Housing for an engine-driven sea water pump. Positions are from the engine's mounting face (outward positive) and the shaft axis, in mm.

- Engine: opening 63.5 across, 15.9 deep; five 5/16 in bolts at (right, up) (-45.5, 10), (6.5, 48.5), (47, -7.5), (-24.5, -70), (19, -78).
- Bearing 40 × 17.5, from -10 to 7.5, with a 1.75 retaining ring.
- Oil seal 30 × 7, from 13 to 20. Water seal case 32 × 8, ending at 42.55. Leaks between them must escape.
- A 26 ceramic ring grips the shaft between the seals; it must come off as the shaft leaves engine-side. The shaft's circlip behind it, 22.6 over its lugs, stays on and leaves with the shaft.
- Impeller chamber: 57 bore, 42.6 to 75.5, with a 1.52 wear plate on its floor and the cam against that.
- Cover: 78 across, six M4 screws on a 67.5 circle, first one level.
- M5 cam screw from above, at 56.8.
- Ports: 19 bore at 60.3, 34.95 each side, 47.6 up; two 5/16-18 threads each, 38.1 apart lengthwise.
- 2 bar inside; 1,000 a year.

Sea water and the branching shape point to a phosphor bronze sand casting, turned from both ends, then milled, drilled and tapped. At 1,000 a year that beats milling from a solid block.

The chamber is 66 mm outside, a 4.5 mm wall. Two bar stresses it by 0.2 × 28.5 / 4.5 = 1.3 MPa, so the foundry's needs govern: 1° of draft and rounded corners. The neck narrows to 44 mm to save metal.

An 8 × 35 mm window at 29 mm cuts through the neck above and below, so a leak from either seal falls out. Two bridges, out to 50 mm across, carry the chamber past it. Between oil seal and window the throat is 24.5 mm. That is smaller than the 26 mm ceramic ring, so it strips the ring off as the shaft leaves.

The pilot is 63.46 mm and is cut in one chucking with the bearing seat, so the shaft runs true to the engine. The port passages curve down into the chamber. The lowest two screw bosses are joined so that the pattern draws.

The part in CadQuery (millimetres):

```python
"""Body."""

import math
import cadquery as cq

DRAFT = 1  # degrees, both ways from the body's parting at y = 0
CONE = 0.4  # draft of a ring-shaped face: how far it leans, in mm
EDGE, BLEND = 0.5, 2  # chamfer on machined edges, fillet in cast corners
PILOT_D, PILOT_L = 63.5 - 0.04, 15.9  # f7: it slides into the engine's 2.500 in opening
FLANGE_D, FLANGE_T = 98.5, 6.7
EARS = ((-45.5, 10), (6.5, 48.5), (47, -7.5))
EAR_R, EAR_BLEND = 9, 8
TAIL_END = ((-33, -77.5), (-2, -87.5), (26.5, -84.5))
TAIL_HOLES = ((-24.5, -70), (19, -78))
MOUNT_HOLE = 8.7  # for 5/16 in bolts
NECK_D, NECK_BLEND, NECK_X = 44, 4, 16  # the blend into the flange ends before NECK_X
BRIDGE_D, BRIDGE_H, BRIDGE_X, BRIDGE_R, BRIDGE_EDGE = 50, 25, 18, 1.5, 1.2
WINDOW_X, WINDOW_L, WINDOW_W, WINDOW_R = 29, 8, 35, 2.5
CHAMBER_D, CHAMBER_X, CHAMBER_R = 66, 39.5, 3
BORE_D, FLOOR_X = 57, 42.6
RIM_D, RIM_T, RIM_X = 78, 3, 75.5
SCREWS, SCREW_CIRCLE = 6, 67.5
BOSS_D, BOSS_X, BOSS_R = 10, 64.5, 3
SCREW_D = 4
SCREW_CLEAR = 4.5
SCREW_DRILL, SCREW_DRILL_L, SCREW_DRILL_TIP, SCREW_TAP_L = 3.3, 9.1, 0.6, 7.9  # the tap goes three pitches past the screw
CAM_PAD_D, CAM_PAD_H, CAM_PAD_Z = 12, 4.3, 34.3
PORT_X, PORT_Y, PORT_Z = 60.3, 69.9 / 2, 47.6
PORT_D, PORT_OUTER_D, PORT_BEND_R, PORT_BEND_Z, PORT_BEND = 19, 28, 29, 36, 62
PORT_WEB_D, PORT_WEB_Y, PORT_WEB_Z = 27, 31, 20  # fills out the side of each port that faces the other
RIM_WEB = ((30, 1), (40, 10.5), (40, 36), (20, 36), (20, 1))  # fills the gap between a port and the rim
OVAL_W, OVAL_END_R, OVAL_T = 33, 9.5, 9.5
STUD_SPACING = 38.1
STUD_D = 7.94
STUD_MOUTH = 8.6
WEAR_T = 1.52
CAM_X, CAM_PLAY = FLOOR_X + WEAR_T, 0.05  # it ends level with the rim, against the gasket
CAM_L = RIM_X - CAM_X - CAM_PLAY
CAM_SCREW_AT = CAM_L / 2 - 3  # off the middle, so that the cam fits one way round only
CAM_SCREW_CLEAR = 5.5
BEARING_OD = 40
BEARING_W = 17.5
BEARING_X = -10
BEARING_BORE = BEARING_OD - 0.02  # N7
BORE_GROOVE_D = 42.5
BORE_GROOVE_W = 1.85
SHOULDER_X = BEARING_X + BEARING_W
RELIEF_D, RELIEF_X = 35, 11  # clears the inner ring
LIP_OD = 30
LIP_X = 20
THROAT_D = 24.5  # passes the circlip, and strips the ceramic off when the shaft is pressed out
SEAL_OD = 32
SEAL_L = 8
SEAL_STOP_D = 28  # a shoulder takes the water's thrust on the seal's case
SEAL_X = FLOOR_X - SEAL_L - 0.05  # the case ends just under the wear plate


def polar(r, angle):
    return r * math.cos(math.radians(angle)), r * math.sin(math.radians(angle))


MOUNT_HOLES = EARS + TAIL_HOLES
SCREW_HOLES = [polar(SCREW_CIRCLE / 2, 360 * k / SCREWS) for k in range(SCREWS)]
STUD_HOLES = [(PORT_X + a * STUD_SPACING / 2, b * PORT_Y) for b in (-1, 1) for a in (-1, 1)]
CAM_SCREW_X = CAM_X + CAM_SCREW_AT
SLOPE = math.tan(math.radians(DRAFT))
OVAL_LEAN = math.degrees(math.asin((OVAL_W / 2 - OVAL_END_R) / (STUD_SPACING / 2)))
ENGINE_BORES = [
    (BEARING_BORE / 2 + EDGE, -PILOT_L), (BEARING_BORE / 2, -PILOT_L + EDGE), (BEARING_BORE / 2, SHOULDER_X),
    (RELIEF_D / 2, SHOULDER_X), (RELIEF_D / 2, RELIEF_X), (LIP_OD / 2 + EDGE, RELIEF_X), (LIP_OD / 2, RELIEF_X + 3 * EDGE),
    (LIP_OD / 2, LIP_X), (THROAT_D / 2, LIP_X), (THROAT_D / 2, WINDOW_X)]
WATER_BORES = [
    (BORE_D / 2 + EDGE, RIM_X), (BORE_D / 2, RIM_X - EDGE), (BORE_D / 2, FLOOR_X), (SEAL_OD / 2 + EDGE, FLOOR_X), (SEAL_OD / 2, FLOOR_X - EDGE),
    (SEAL_OD / 2, SEAL_X), (SEAL_STOP_D / 2, SEAL_X), (SEAL_STOP_D / 2, WINDOW_X)]


def merged(part):
    """The part with its split faces merged, or as it is where the kernel can't join their edges."""
    try:
        return part.clean()
    except Exception:
        return part


def turned(points):
    """A solid from (radius, x) points, about the shaft's axis. A third number rounds that corner."""
    section = cq.Sketch().face(cq.Wire.makePolygon([point[:2] for point in points], close=True))
    for r, x, corner in [point for point in points if len(point) > 2]:
        section = section.vertices(cq.selectors.NearestToPointSelector((r, x))).fillet(corner).reset()
    return cq.Workplane("YX").placeSketch(section).revolve(360, (0, 0, 0), (0, 1, 0))


def about_shaft(points):
    """A solid from (radius, x) points that start and end off the shaft's axis."""
    return turned([(0, points[0][1]), *points, (0, points[-1][1])])


def drafted(x0, x1, plane="XY", reach=100):
    """The room between two faces across the plane's x axis, which lean in from the parting."""
    lean = min(reach * SLOPE, (x1 - x0) / 3)
    return (
        cq.Workplane(plane)
        .polyline([(x0, 0), (x0 + lean, -lean / SLOPE), (x1 - lean, -lean / SLOPE), (x1, 0), (x1 - lean, lean / SLOPE), (x0 + lean, lean / SLOPE)])
        .close()
        .extrude(reach, both=True)
    )


def touch(ear, centre):
    """Where a blend about the given centre touches an ear."""
    share = EAR_R / (EAR_R + EAR_BLEND)
    return ear[0] + share * (centre[0] - ear[0]), ear[1] + share * (centre[1] - ear[1])


def ear_blend(ear, side):
    """Where the blend on one side of an ear touches the flange's round, and the ear."""
    d, reach = math.hypot(*ear), FLANGE_D / 2 + EAR_BLEND
    turn = math.acos((d**2 + reach**2 - (EAR_R + EAR_BLEND) ** 2) / (2 * d * reach))
    angle = math.degrees(math.atan2(ear[1], ear[0]) + side * turn)
    return polar(FLANGE_D / 2, angle), touch(ear, polar(reach, angle))


def flange_outline():
    left, right = (polar(FLANGE_D / 2, math.degrees(math.atan2(z, y) + math.copysign(math.acos(FLANGE_D / 2 / math.hypot(y, z)), y)))
                   for y, z in TAIL_END[::2])  # the tail's sides are tangent to the round
    touches = []
    for ear in reversed(EARS):
        for side in (-1, 1):
            touches += ear_blend(ear, side)[::-side]

    # the lowest ear's lower blend runs into the tail's side, not into the round
    ear = EARS[-1]
    ny, nz = right[0] / (FLANGE_D / 2), right[1] / (FLANGE_D / 2)
    reach = FLANGE_D / 2 + EAR_BLEND
    along = ear[1] * ny - ear[0] * nz - math.sqrt((EAR_R + EAR_BLEND) ** 2 - (reach - ear[0] * ny - ear[1] * nz) ** 2)
    centre = (reach * ny - along * nz, reach * nz + along * ny)
    touches[:2] = [(centre[0] - EAR_BLEND * ny, centre[1] - EAR_BLEND * nz), touch(ear, centre)]

    outline = cq.Workplane("YZ").moveTo(*TAIL_END[-1]).lineTo(*touches[0])
    for point in [*touches[1:], left]:
        outline = outline.tangentArcPoint(point, relative=False)
    return outline.lineTo(*TAIL_END[0]).threePointArc(*TAIL_END[1:]).close()


def oval(height):
    """A two-bolt port flange, standing on z = 0."""
    (ax, ay), (bx, by) = polar(OVAL_W / 2, 90 - OVAL_LEAN), polar(OVAL_END_R, 90 - OVAL_LEAN)
    bx += STUD_SPACING / 2
    end = STUD_SPACING / 2 + OVAL_END_R
    return (
        cq.Workplane("XY")
        .moveTo(-ax, ay)
        .threePointArc((0, OVAL_W / 2), (ax, ay))
        .lineTo(bx, by)
        .threePointArc((end, 0), (bx, -by))
        .lineTo(ax, -ay)
        .threePointArc((0, -OVAL_W / 2), (-ax, -ay))
        .lineTo(-bx, -by)
        .threePointArc((-end, 0), (-bx, by))
        .close()
        .extrude(height)
    )


def elbows(d, top):
    """The two port bends, of diameter d, from the height top down into the chamber."""
    pair = cq.Workplane("XY")
    for side in (-1, 1):
        mouth = cq.Plane(origin=(PORT_X, side * PORT_Y, PORT_BEND_Z), xDir=(0, -side, 0), normal=(0, 0, 1))
        pair = pair.union(
            cq.Workplane(mouth)
            .circle(d / 2)
            .revolve(PORT_BEND, (PORT_BEND_R, 0, 0), (PORT_BEND_R, -1, 0))
            .moveTo(0, 0)
            .circle(d / 2)
            .extrude(top - PORT_BEND_Z)
        )
    return pair


def window(reach):
    """The drain room between the two seals, open above and below."""
    return (
        cq.Workplane("XY", origin=(WINDOW_X, 0, 0))
        .box(WINDOW_L, WINDOW_W, 2 * reach)
        .edges("|Z")
        .fillet(WINDOW_R)
        .intersect(drafted(WINDOW_X - WINDOW_L / 2, WINDOW_X + WINDOW_L / 2))
    )


def radius(edge):
    """How far the middle of an edge lies from the shaft's axis."""
    middle = edge.positionAt(0.5)
    return math.hypot(middle.y, middle.z)


def port_flanges(top):
    flange_blank = oval(2 * OVAL_T)
    return (
        flange_blank.translate((PORT_X, -PORT_Y, top - 2 * OVAL_T))
        .union(flange_blank.translate((PORT_X, PORT_Y, top - 2 * OVAL_T)))
        .intersect(drafted(PORT_Z - OVAL_T - PORT_Y * SLOPE, 2 * PORT_Z, "ZY"))
    )


def rim_webs():
    """The webs from the cover's rim to the ports."""
    webs = cq.Workplane("YZ", origin=(PORT_X, 0, 0))
    for side in (-1, 1):
        webs = webs.polyline([(side * y, z) for y, z in RIM_WEB]).close()
    return webs.extrude(RIM_X - PORT_X).intersect(
        cq.Workplane("YZ", origin=(PORT_X, 0, 0)).circle(RIM_D / 2).extrude(RIM_X - PORT_X)
    )


def port_webs():
    """Round webs under the port flanges, cut off flush with the flanges' inner sides."""
    r, shift = PORT_WEB_D / 2, PORT_Y - PORT_WEB_Y
    cos, sin = polar(1, OVAL_LEAN)
    ax, ay = polar(OVAL_W / 2, 90 - OVAL_LEAN)
    # where the round meets the flange's straight side, from the port's middle
    reach = OVAL_W / 2 - shift * cos
    chord = math.sqrt(r**2 - reach**2)
    wx, wy = reach * sin + chord * cos, shift + reach * cos - chord * sin

    webs = cq.Workplane("XY", origin=(PORT_X, 0, PORT_WEB_Z))
    for side in (-1, 1):
        webs = (
            webs.moveTo(wx, side * (PORT_Y - wy))
            .lineTo(ax, side * (PORT_Y - ay))
            .threePointArc((0, side * (PORT_Y - OVAL_W / 2)), (-ax, side * (PORT_Y - ay)))
            .lineTo(-wx, side * (PORT_Y - wy))
            .threePointArc((0, side * (PORT_WEB_Y + r)), (wx, side * (PORT_Y - wy)))
            .close()
        )
    return webs.extrude(PORT_Z - PORT_WEB_Z)


def bridges():
    """The two raised pads that carry the chamber past the windows."""
    def on_side(edge):
        middle = edge.positionAt(0.5)
        return min(abs(middle.y), abs(middle.z)) > BRIDGE_H / 2 - CONE and middle.x < CHAMBER_X + CONE

    return (
        about_shaft([(NECK_D / 2 - 1, BRIDGE_X - CONE), (BRIDGE_D / 2, BRIDGE_X + CONE, BRIDGE_R), (BRIDGE_D / 2, CHAMBER_X - 2 * CONE, BLEND),
                     (BORE_D / 2 + 1, CHAMBER_X + CONE), (BORE_D / 2 + 1, FLOOR_X)])
        .intersect(drafted(-BRIDGE_H / 2 - CONE, BRIDGE_H / 2 + CONE, "ZY"))
        .edges()
        .filter(on_side)
        .fillet(BRIDGE_EDGE)
    )


def screw_bosses():
    r = BOSS_D / 2
    y, z = SCREW_HOLES[-1]
    link_r = (y**2 + BLEND**2) / (2 * BLEND)
    sin, cos = y / link_r, (link_r - BLEND) / link_r
    return (
        cq.Workplane("YZ", origin=(BOSS_X, 0, 0))
        .pushPoints(SCREW_HOLES[:4])
        .circle(r)
        # the lowest two are joined so that they draw
        .moveTo(-y - r * sin, z - r * cos)
        .threePointArc((0, z - BLEND - r), (y + r * sin, z - r * cos))
        .threePointArc((y + r * cos, z + r * sin), (y - r * sin, z + r * cos))
        .threePointArc((0, z - BLEND + r), (-y + r * sin, z + r * cos))
        .threePointArc((-y - r * cos, z + r * sin), (-y - r * sin, z - r * cos))
        .close()
        .extrude(RIM_X - BOSS_X)
        .edges("<X")
        .fillet(BOSS_R)
    )


def casting():
    """The outside of the body from the neck to the cover, solid."""
    # neck and chamber, with the ports blended in
    outside = (
        about_shaft([(NECK_D / 2, NECK_X), (NECK_D / 2, CHAMBER_X - CONE, BLEND), (CHAMBER_D / 2, CHAMBER_X, CHAMBER_R), (CHAMBER_D / 2, RIM_X + 10)])
        .union(elbows(PORT_OUTER_D, PORT_Z))
        .edges()
        .filter(lambda e: e.geomType() == "BSPLINE" and abs(radius(e) - CHAMBER_D / 2) < 0.01)
        .fillet(BLEND)
        .union(port_flanges(PORT_Z))
        .edges()
        .filter(lambda e: e.geomType() == "ELLIPSE" and abs(e.Length() - math.pi * PORT_OUTER_D) < 1)
        .fillet(BLEND - 0.5)
    )
    # the cover's rim, and the webs from it to the ports
    rim = about_shaft([(CHAMBER_D / 2 - 1, RIM_X - RIM_T - 2 * BLEND), (CHAMBER_D / 2, RIM_X - RIM_T - CONE, BLEND), (RIM_D / 2, RIM_X - RIM_T), (RIM_D / 2, RIM_X)])
    outside = outside.union(rim).cut(about_shaft([(RIM_D / 2, RIM_X), (RIM_D / 2, 2 * RIM_X)])).union(rim_webs())
    # the ports' inner sides run down flush from their flanges
    cam_pad = cq.Solid.makeCone(CAM_PAD_D / 2 + 3 * BLEND, CAM_PAD_D / 2, CAM_PAD_H, cq.Vector(CAM_SCREW_X, 0, CAM_PAD_Z - CAM_PAD_H))
    for feature in (port_webs(), screw_bosses(), bridges(), cam_pad):
        outside = merged(outside.union(feature, clean=False))
    return outside


def flange():
    """The mounting flange, with the root of the neck."""
    skirt = NECK_D / 2 + 3 * NECK_BLEND
    return (
        flange_outline()
        .extrude(FLANGE_T + 1)
        .edges("|X")
        .filter(lambda e: e.Center().z < TAIL_END[0][1] + 1)  # the tail's two corners
        .fillet(EAR_R)
        .intersect(drafted(-FLANGE_T, FLANGE_T))
        .union(about_shaft([(skirt, 0), (skirt, FLANGE_T - 1), (NECK_D / 2, FLANGE_T + 0.5, NECK_BLEND), (NECK_D / 2, NECK_X)]))
    )


pilot = about_shaft([(PILOT_D / 2 - EDGE, -PILOT_L), (PILOT_D / 2, EDGE - PILOT_L), (PILOT_D / 2, 0)])
bore_groove = about_shaft([(BORE_GROOVE_D / 2, BEARING_X - BORE_GROOVE_W), (BORE_GROOVE_D / 2, BEARING_X)])
mount_holes = cq.Workplane("YZ").pushPoints(MOUNT_HOLES).circle(MOUNT_HOLE / 2).extrude(FLANGE_T)

body = casting()
for feature in (flange(), pilot):
    body = merged(body.union(feature, clean=False))
for room in (elbows(PORT_D, PORT_Z), window(NECK_D), about_shaft(ENGINE_BORES), about_shaft(WATER_BORES), bore_groove, mount_holes):
    body = merged(body.cut(room, clean=False))

body = (
    body.copyWorkplane(cq.Workplane("YZ", origin=(RIM_X, 0, 0)))
    .pushPoints(SCREW_HOLES)
    .cskHole(SCREW_D, SCREW_CLEAR, 90, SCREW_TAP_L, clean=False)
)
drill = turned([(0, RIM_X), (SCREW_DRILL / 2, RIM_X), (SCREW_DRILL / 2, RIM_X - SCREW_DRILL_L), (0, RIM_X - SCREW_DRILL_L - SCREW_DRILL_TIP)])
for y, z in SCREW_HOLES:
    body = body.cut(drill.translate((0, y, z)), clean=False)

body = (
    body.copyWorkplane(cq.Workplane("XY", origin=(0, 0, PORT_Z)))
    .pushPoints(STUD_HOLES)
    .cskHole(STUD_D, STUD_MOUTH, 90, OVAL_T + 1, clean=False)
)
body = (
    body.copyWorkplane(cq.Workplane("XY", origin=(0, 0, CAM_PAD_Z)))
    .pushPoints([(CAM_SCREW_X, 0)])
    .hole(CAM_SCREW_CLEAR, CAM_PAD_Z - BORE_D / 2 + 1, clean=False)
)

result = merged(body)
```
